Under the roof of a small drone's body, one removable plate must carry the autopilot and the antenna socket. It goes in and out from below.

- Datum: the centreline at the arming switch, X to port, Y aft.
- Roof screws, 2.2 mm: X ±36, Y 5 and 43.
- The switch, 12 mm across, ends 2.2 mm above the plate at the datum. Its lead comes straight down from there.
- The autopilot is 58 × 46 mm, centred on Y 29. It hangs on four 7 mm square gel pads at X ±22, Y 15 and 43.
- A guard frame for the autopilot is held by 2.2 mm screws from above at X ±23, Y 2.2 and 55.8. The plate lies against the roof, which has recesses for their heads, 5.5 mm across and 2.5 mm deep.
- Antenna socket: 6.35 mm thread at Y 61. Its nut, on top of the plate, stands in a 10 mm hole in the roof.
- A fixed spar crosses lower down, its rear face at Y -3.5.
- Screw heads of 4.2 mm stand at X -39.5, Y 52.5 and 75.5, with two hoses between them.
- The bay is 90 mm wide as far back as Y 85.
- It must not shield radio signals. 500 a year.

A flat plate with holes does the whole job, and plywood 2 mm thick is light, doesn't shield the antenna and is laser-cut without tooling.

The front edge lies at Y -2, so the plate passes the spar with 1.5 mm to spare on its way up. It is 82 mm wide to reach the roof screws. Behind Y 49 it narrows to 56 mm, which clears the screw heads and hoses on the starboard side; the port side is cut to match.

A square opening of 13 mm under the switch lets its lead through and breaks out through the front edge. The 30 × 38 mm window in the middle saves weight. It stops 3.5 mm short of the gel pads, so each has its full face on wood.

All eight screw holes are 2.5 mm, loose on the 2.2 mm screws, and the antenna's hole is 6.5 mm. Corners are rounded to 4 mm.

CAD program (build123d, mm):

```python
"""Avionics tray. X is to port and Y aft, but Y = 0 lies 160 mm ahead of the arming switch; the underside is z = 0."""

from build123d import *

PLY = 2
AVIONICS_TRAY_PLAN = [(41, 158), (41, 209), (28, 209), (28, 228)]
TRAY_SCREW_HOLE = 2.5
BATTERY_TRAY_SCREWS, AVIONICS_TRAY_SCREWS = [(27, 83), (27, 143)], [(36, 165), (36, 203)]
PILOT_Y = 189
PILOT_SIZE = (58, 46)
KEEPER_PLAY = 1
KEEPER_POST = (7, 5.6)
KEEPER_POST_X = 23
KNOB_Y = 160
SWITCH_SIZE = (12, 11)
ANTENNA_Y = 221
SMA_HOLE = 6.5
TRAY_SCREWS = [(side * x, y) for tray in (BATTERY_TRAY_SCREWS, AVIONICS_TRAY_SCREWS) for side in (1, -1) for x, y in tray]
KEEPER_POSTS = [(x * KEEPER_POST_X, PILOT_Y + y * (PILOT_SIZE[1] / 2 + KEEPER_PLAY + KEEPER_POST[1] / 2)) for x in (1, -1) for y in (-1, 1)]


def whole(half):
    return [*half, *[(-x, y) for x, y in half[::-1]]]


with BuildPart() as part:
    with BuildSketch() as plan:
        Polygon(*whole(AVIONICS_TRAY_PLAN), align=None)
        fillet(plan.vertices(), 4)
        with Locations(*TRAY_SCREWS[4:], *KEEPER_POSTS):
            Circle(TRAY_SCREW_HOLE / 2, mode=Mode.SUBTRACT)
        with Locations((0, PILOT_Y + 2)):
            RectangleRounded(30, 38, 6, mode=Mode.SUBTRACT)
        with Locations((0, KNOB_Y)):
            RectangleRounded(SWITCH_SIZE[0] + 1, SWITCH_SIZE[0] + 1, 3, mode=Mode.SUBTRACT)
        with Locations((0, ANTENNA_Y)):
            Circle(SMA_HOLE / 2, mode=Mode.SUBTRACT)
    extrude(amount=PLY, dir=(0, 0, 1))

result = part.part
```
